A cargo bed's drop side is a light frame: two long rails, 30 mm deep and 20 mm high, with 175 mm between them and five short posts. At two of the posts the 20 mm leg of a tall hoop comes down through both rails and through the post, and an M6 bolt driven from the bed's inside holds it at mid-height. Its weld nut, with a pilot that needs an 8 mm hole, sits on the post's inner face. People lean on the hoop's top, 345 mm above the side, with 300 N. With three sides to a bed, 4,500 posts are needed a year; all live outdoors.

Only two posts in five take a hoop, so there are two kinds: 1,800 a year are drilled, and 2,700 are a plain piece without holes, welded to the rails all round. One drilled piece for all would be easier to stock, but outdoors it is a mistake: on the three posts without a hoop both holes would stay open, the lower rail closes the post's foot, and rain could stand in it over 80 mm deep and rust it from within.

Both are 50 x 30 x 1.5 mm S235 tube, sawn to 175 mm and welded between the rails. The 30 mm side matches their depth, so the frame is flat on both faces. Inside there is 47 x 27 mm, and the hoop's leg passes with at least 3.5 mm to spare each way. At mid-height the drilled post's inner wall has the 8 mm hole for the nut's pilot, and its outer wall a 6.6 mm hole that steadies the bolt's tip.

Half the 300 N on one leg, 345 mm above the side and so 452.5 mm above the post's holes, is 68 N m there. Even if the post took it all, the 1,990 mm³ left at its holes would see 34 MPa.

The model, in CadQuery, has a function for each kind; its result is the drilled post:

```python
"""Upright."""

import cadquery as cq

CLEAR = {3: 3.2, 5: 5.5, 6: 6.6, 8: 9, 10: 11, 12: 13, 14: 15, 16: 16.5, 18: 18.5, 20: 20.5, 22: 22.5, 24: 24.5, 25: 25.5}
WELD_NUTS = {6: (11, 5, 8, 0.75), 8: (14, 6.5, 10.5, 0.9)}  # DIN 929: across flats, height, the pilot's hole, the pilot's height
PILOT_HOLE = {d: nut[2] for d, nut in WELD_NUTS.items()}
WALL_TOP = 920
DROP_RAIL = (30, 20, 1.5)
DROP_UPRIGHT = (50, 30, 1.5)
DROP_BOTTOM = 705


def corner_radius(wall):
    return 1.5 * wall


def box_tube(section, length):
    """Sawn tube along z."""
    width, height, wall = section
    outer = cq.Workplane("XY").box(width, height, length).edges("|Z").fillet(corner_radius(wall))
    inner = (
        cq.Workplane("XY")
        .box(width - 2 * wall, height - 2 * wall, length)
        .edges("|Z")
        .fillet(corner_radius(wall) - wall)
    )
    return outer.cut(inner)


def make_upright():
    return (
        box_tube(DROP_UPRIGHT, WALL_TOP - DROP_BOTTOM - 2 * DROP_RAIL[1])
        .copyWorkplane(cq.Workplane("XZ", origin=(0, -DROP_UPRIGHT[1] / 2, 0)))
        .pushPoints([(0, 0)])
        .cboreHole(CLEAR[6], PILOT_HOLE[6], 2 * DROP_UPRIGHT[2])
    )


result = make_upright()
```
